High-current sockets pass through the wall of a sealed electronics case on a spraying drone. Water must not get in round them.

Sizes are from the socket's centre, x across and y along its longer side.

- Socket flange: 32 × 40 mm, corners rounded to 3 mm.
- Opening in the case: a round-ended slot, 16.4 mm across and 31.4 mm long.
- Four M3 screws at x = ±12, y = ±10.
- When the socket's contacts line up with the bars inside, its flange stands 1.6 mm off the wall.
- Water jets and dust, 0 to 40 °C; opened now and then for repair.
- Six in each aircraft, 600 a year.

The 1.6 mm gap is set by the contacts, so the seal has to fill it and still press on both faces. A 2 mm sheet does that with (2 − 1.6) / 2 = 20% squeeze. Four M3 screws can hold that over so small a face.

EPDM suits water and weather, and keeps its spring when the joint is opened again. A laser cuts the shape from sheet, so there is no tool to pay for.

The outline follows the flange, and the inner edge follows the opening, so no rubber hangs into the socket's way. The screw holes are 3.4 mm. That leaves about 2.3 mm of rubber on either side of each hole, the narrowest place in the seal.

The model, in CadQuery:

```python
"""Socket gasket."""

import cadquery as cq

CLEAR = {2.5: 2.9, 3: 3.4, 4: 4.5, 5: 5.5, 6: 6.6, 8: 8.5}
PLUG_BODY = (16, 31)
PLUG_PLAY = 0.4
PLUG_FLANGE = (32, 40)
PLUG_SCREWS = [(x, y) for x in (-12, 12) for y in (-10, 10)]
PLUG_GASKET_FREE = 2


gasket = (
    cq.Workplane("XY")
    .box(*PLUG_FLANGE, PLUG_GASKET_FREE, centered=(True, True, False))
    .edges("|Z")
    .fillet(3)
    .faces(">Z")
    .workplane(origin=(0, 0, PLUG_GASKET_FREE))
    .slot2D(PLUG_BODY[1] + PLUG_PLAY, PLUG_BODY[0] + PLUG_PLAY, 90)
    .cutThruAll()
    .faces(">Z")
    .workplane(origin=(0, 0, PLUG_GASKET_FREE))
    .pushPoints(PLUG_SCREWS)
    .hole(CLEAR[3])
)

result = gasket
```
